A toy quadcopter finds walls by infrared. Stray light from its lamps inside the body would blind the receivers there, so each lamp needs an enclosure that lets light out only beyond the shell.

Datum: back of the lamp's flange, z along the beam, mm.

- Lamp: 3.0 across, 5.2 long, round-nosed; flange 3.3 across and 1.0 thick. Two leads, 0.5 square, 2.54 apart, leave the back.
- Shell: outer face at z 7.6, wall 0.8. The port is a notch 4.5 wide in the upper shell; a sill of the lower shell, hollowed to 4.3 across, closes it from below, up to 1.4 under the lamp's axis.
- Supports in the lower shell, up to 0.6 under the axis: one from z 0.1 to 0.9, hollowed to 4.3 across, one from z -1.9 to -1.1; they may hold the part lengthwise.
- A rib of the upper shell, from z 1.6 to 2.4, reaches down to 2.15 above the axis and holds the part in them.
- A fifth lamp looks down through a plain collar 4.8 across.
- No tools or glue to fit it.

Five per aircraft: 1,000,000 a year.

The enclosure has to seal on the lamp and on its leads, and sit tight in a split port, which a soft part does without glue. It is moulded in silicone filled with carbon black, which stops infrared.

It is a sleeve of 4.5 mm outside and 3.1 mm inside, stretched 6 % over the lamp's flange. The sill below and the rib above each squeeze it by 0.1 mm. It ends at z 7.7, 0.1 mm outside the shell, so no light escapes within the wall. The notch has straight sides, so a corner up to 0.5 mm wide stays open on each side above the sill; the closed sleeve keeps the lamp's light out of it. The 2.5 mm of sleeve in front of the lamp also shades the beam from the side.

The back is closed by 1 mm of rubber with two square holes for the leads. There the outside widens to a rim of 5.3 mm, which sits between the two supports and keeps the boot from sliding either way. In the 4.8 mm collar the sleeve goes in freely.

The lead holes are 0.4 mm square, so the rubber presses on every side of the 0.5 mm leads, by 0.05 mm. In holes of the leads' own size nothing would press, and light could leak back into the body.

The part in OpenSCAD (millimetres):

```openscad
// Emitter boot.
// Opaque rubber shuts the lamp in at its back and all round, and grips its leads;
// the nose runs through the shell, so the beam leaves outside it.

$fn = 96;

STRETCH = 0.2;  // on the diameter, of the boot over the lamp's flange, 6 %
LEAD_IN = 0.3;
PORT_D = 4.5;
LEAD_W = 0.5;
LEAD_SQUEEZE = 0.1;  // on the width, of the boot's holes round the leads, against light
LEAD_PITCH = 2.54;
LED_L = 5.2;
LED_FLANGE_D = 3.3;
BOOT_BACK = 1;
BOOT_SHADE = 2.5;
BOOT_RIM_D = 5.3;
BOOT_L = LED_L + BOOT_SHADE;
eps = 0.01;

module square_lead(z0, z1, width = LEAD_W) {
    translate([-width / 2, -width / 2, z0])
        cube([width, width, z1 - z0]);
}

module emitter_boot() {
    r = PORT_D / 2;
    inside = (LED_FLANGE_D - STRETCH) / 2;

    difference() {
        rotate_extrude()
            polygon([
                [0, -BOOT_BACK],
                [BOOT_RIM_D / 2, -BOOT_BACK],
                [BOOT_RIM_D / 2, 0],
                [r, 0],
                [r, BOOT_L - LEAD_IN],
                [r - LEAD_IN / 2, BOOT_L],
                [inside + LEAD_IN / 2, BOOT_L],
                [inside, BOOT_L - LEAD_IN],
                [inside, 0],
                [0, 0]
            ]);

        for (x = [-LEAD_PITCH / 2, LEAD_PITCH / 2])
            translate([x, 0, 0])
                square_lead(-BOOT_BACK - eps, eps, LEAD_W - LEAD_SQUEEZE);
    }
}

emitter_boot();
```
